Each gripping arm of the picking head is an upright aluminium plate, 8 mm thick, that moves sideways on two linear rail carriages. Your part joins plate and carriage. Datum: the middle of the carriage's top face, x toward the plate, z up.

- The carriage has four M4 threads at x ±13, y ±13.
- The plate's inner face stands at x 26, upright, and its lower edge is at z 0.5.
- A fixed sheet passes over the part at z 37 when the arms close.
- Along the plate there is room to y ±35, where a post of that sheet stands when the arms close.

In a jam the arm pushes with 900 N, 162 mm above the carriage. Two of these parts share that, so each takes 450 N and 73 N m. The plate must come back to the same place after it has been removed. 1,200 a year.

The sheet at z 37 keeps the part low, so the 73 N m has to be held over a short height. I make it a solid angle, milled from 6061 bar: a 12 mm sole and a 20 mm thick upright, 34 high in all and 64 long. Sole and plate seat are milled in one set-up, which keeps them square; a folded bracket would bend and spring.

Four M6 screws hold the plate, in rows at z 9 and 26. Tipping about the lower edge, each upper screw pulls with 73,000 × 26 / (2 × (26² + 9²)) = 1.25 kN, well within an M6. A 6 mm dowel between them brings the plate back to its place.

Two of the carriage's M4 screws lie under the upright, so 8 mm bores run down through it for their heads and the key. The M6 screws stand at y ±22 to miss those bores.

CAD program (CadQuery, mm):

```python
"""Arm foot. x counts from the middle of the head and z from the underside of its base plate: the brief's datum lies at x 277, y 0, z 36."""

import math
import cadquery as cq

DOWEL_PRESS = 0.02
HEAD_T = 8
CROSS_BLOCK_X = 277
CROSS_BLOCK_H = 28
FOOT_Z = (HEAD_T + CROSS_BLOCK_H, HEAD_T + CROSS_BLOCK_H + 12)
FOOT_TOP = 70
FOOT_HALF = 32
FOOT_UPRIGHT_T = 20
FOOT_ROWS = (45, 62)
FOOT_DOWEL = (6, 16)
STAGE_X = [(303, 311)]  # inner and outer face of the arm's plate
PITCH = {6: 1}
TAP_DRILL = {6: 5}
CLEARANCE = {4: 4.5}
HEADS = {4: (7, 4)}


def block(x0, x1, y0, y1, z0, z1):
    return cq.Workplane(origin=(x0, y0, z0)).box(x1 - x0, y1 - y0, z1 - z0, centered=False)


def drilled(d, depth):
    """Blind holes that end in the drill's point."""
    drill = (
        cq.Workplane("XZ")
        .polyline([(0, 0), (d / 2, 0), (d / 2, -depth), (0, -depth - 0.3 * d)])
        .close()
        .revolve(360, (0, 0), (0, 1))
        .val()
    )
    return lambda place: drill.moved(place)


CROSS_BLOCK_SCREWS = [(x, y) for x in (-13, 13) for y in (-13, 13)]  # M4x16, about the rail's seat
ARM_FOOT_SCREWS = [(y, z) for y in (-22, 22) for z in FOOT_ROWS]  # M6x20, about a cross rail
FOOT_DOWEL_Z = sum(FOOT_ROWS) / 2

seat, plate = STAGE_X[0][0], STAGE_X[0][1] - STAGE_X[0][0]
thread = math.ceil(20 - plate + 2 * PITCH[6])

part = block(CROSS_BLOCK_X - 25, seat, -FOOT_HALF, FOOT_HALF, *FOOT_Z).union(
    block(seat - FOOT_UPRIGHT_T, seat, -FOOT_HALF, FOOT_HALF, FOOT_Z[1], FOOT_TOP)
)

# Clearance holes, with counterbores above the heads
part = (
    part.copyWorkplane(cq.Workplane("XY", origin=(CROSS_BLOCK_X, 0, FOOT_TOP)))
    .pushPoints(CROSS_BLOCK_SCREWS)
    .cboreHole(CLEARANCE[4], HEADS[4][0] + 1, FOOT_TOP - FOOT_Z[1])
)

# Tapped holes and the dowel's hole in the seat of the arm's plate
face = cq.Workplane("YZ", origin=(seat, 0, 0))
part = part.copyWorkplane(face).pushPoints(ARM_FOOT_SCREWS).circle(6 / 2).cutBlind(-thread)
part = (
    part.copyWorkplane(face)
    .pushPoints(ARM_FOOT_SCREWS)
    .cutEach(drilled(TAP_DRILL[6], thread + math.ceil(3 * PITCH[6])), True)
)
part = (
    part.copyWorkplane(face)
    .pushPoints([(0, FOOT_DOWEL_Z)])
    .cutEach(drilled(FOOT_DOWEL[0] - DOWEL_PRESS, FOOT_DOWEL[1] / 2 + 2), True)
)

result = part
```
